- One of two identical jaws in a rover's gripper, set half a turn apart and closing on each other. Two a year.
- Datum: tool axis; heights from the gripper's mounting face.
- Travel: 40 from shut.
- Pinion on the tool axis: module 1, 18 teeth, 20°, between heights 49 and 58. It pushes each jaw with 156 N.
- Guides along the travel: a 6 mm rod 15.6 to the side at height 53.2, and one shared with the other jaw, on the axis at 65.5. Both take bushes 8 outside and 8 long.
- Body inside: ±54 along the travel, 21.5 to the side, floor at 47.
- Grips round handles with 100 N at height 99, through rubber pads 3 thick, 30 × 8.
- Sand and dust.

Rack, guide and finger are one piece, so no screwed joint between pinion and pads can work loose. It is milled from 7075, the rack teeth are cut last, and hard anodising protects them from sand.

The grip acts 45.8 mm above the jaw's own rod and tries to tilt it. Two bushes there, 53.5 mm apart centre to centre, take this with 100 × 45.8 / 53.5 = 86 N each. A third bush on the shared rod stops the jaw from turning.

The tail reaches 47.5 mm past the closing plane, so at full opening the rack still runs 7.5 mm past the pinion's centre. The finger is 30 mm wide and 11 mm thick: with the 3 mm pad and 40 mm of travel it just fills the 54 mm inside the body. A vee 20 mm wide and 5.5 mm deep, with a flat floor and a pad on either side, makes room for round handles. Those over about 20 mm thick seat on the pads' inner edges. From 17 to 20 mm they touch only the vees' floors, which are bare metal, and thinner ones lie loose: with the jaws shut, the floors are still 2 × (3 + 5.5) = 17 mm apart. So for handles under about 20 mm the jaw misses its need. The vee must be only 2.5 mm deep, and a third pad of the same size must be glued to its floor, which is then 20 - 2 × 2.5 = 15 mm wide. With the jaws shut, these middle pads are 2 × (3 + 2.5 - 3) = 5 mm apart: every thicker handle is gripped through rubber, and only thinner ones still lie loose.

The part in OpenSCAD (millimetres):

```openscad
// Jaw.

$fn = 96;

LEAD = 0.5;
BACKLASH = 0.1;
TOOL_DRIVE_L = 54;  // strain wave size 11: length
FLANGE_T = 3;
WRIST_BRACKET_T = 6;
WRIST_BRACKET_Z = 33;
GRIP_Z0 = WRIST_BRACKET_Z + WRIST_BRACKET_T + TOOL_DRIVE_L + FLANGE_T;
GRIP_FLOOR = GRIP_Z0 + 47;
GRIP_ROD_Z = GRIP_Z0 + 53.2;
GRIP_TOP = GRIP_Z0 + 59;
GRIP_STEADY_Z = GRIP_Z0 + 65.5;
GRIP_POINT = GRIP_Z0 + 99;
FINGER_TIP = GRIP_Z0 + 117;
GRIP_HALF = 24;
GRIP_TEETH = 18;
GRIP_ROD_X = 15.6;
JAW_BUSH = [6, 8, 8];
JAW_TRAVEL = 40;
JAW_POSE = 11;
FINGER = [30, 11];
PAD = [30, 8, 3];
VEE = [20, 5.5];

GRIP_RODS = [[GRIP_ROD_X, GRIP_ROD_Z], [0, GRIP_STEADY_Z]];  // each jaw runs on its own rod and the middle one
RACK_BACK = GRIP_HALF - 3;
RACK_LINE = GRIP_TEETH / 2;
JAW_BACK = PAD[2] + FINGER[1];
JAW_TAIL = -JAW_TRAVEL - 7.5;
RACK_GAPS = [for (k = [0:15]) PI - JAW_POSE % PI - k * PI];
JAW_HOLES = [JAW_BACK - JAW_TAIL + 2, FINGER[1] + 2];  // depths

foot = GRIP_FLOOR + LEAD;
root = RACK_LINE + 1.25;
half = FINGER[0] / 2;
eps = 0.01;


module rack_gap() {
    polygon([for (p = [[-1.1, -1], [1.25, -1], [1.25, 1], [-1.1, 1]])
        [RACK_LINE + p[0], p[1] * (PI / 4 + BACKLASH / 2 - p[0] * tan(20))]]);
}

module rack() {
    translate([0, 0, foot])
        linear_extrude(GRIP_TOP - foot) {
            difference() {
                translate([RACK_LINE - 1, JAW_TAIL])
                    square([root - RACK_LINE + 1, RACK_GAPS[0] - JAW_TAIL]);
                for (y = RACK_GAPS)
                    translate([0, y]) rack_gap();
            }
            translate([root, JAW_TAIL])
                square([RACK_BACK - root, PAD[2] + eps - JAW_TAIL]);
        }
}

module finger() {
    translate([0, JAW_BACK, 0])
        rotate([90, 0, 0])
            linear_extrude(FINGER[1])
                offset(r = -3.2) offset(delta = 3.2)
                    polygon([
                        [root, foot], [RACK_BACK, foot], [RACK_BACK, GRIP_TOP + 8],
                        [half, GRIP_TOP + 18], [half, FINGER_TIP],
                        [-half, FINGER_TIP], [-half, GRIP_TOP + 18],
                        [-6, GRIP_TOP + 1], [root, GRIP_TOP + 1]
                    ]);
}

module vee() {
    mouth = VEE[0];
    depth = VEE[1];
    rotate([90, 0, 90])
        linear_extrude(2 * (half + eps), center = true)
            polygon([for (p = [[-eps, -1], [depth, -1], [depth, 1], [-eps, 1]])
                [PAD[2] + p[0], GRIP_POINT + p[1] * (mouth / 2 - p[0])]]);
}

// Drawn shut: the rack lies on +x, the finger closes toward -y, and a vee across it makes room for a round handle.
// z counts from the wrist's pitch axis, 96 below the gripper's mounting face.
module jaw() {
    difference() {
        union() {
            rack();
            finger();
        }
        vee();
        for (i = [0:1])
            translate([GRIP_RODS[i][0], JAW_BACK + eps, GRIP_RODS[i][1]])
                rotate([90, 0, 0])
                    cylinder(d = JAW_BUSH[1], h = JAW_HOLES[i] + eps);
    }
}

jaw();
```
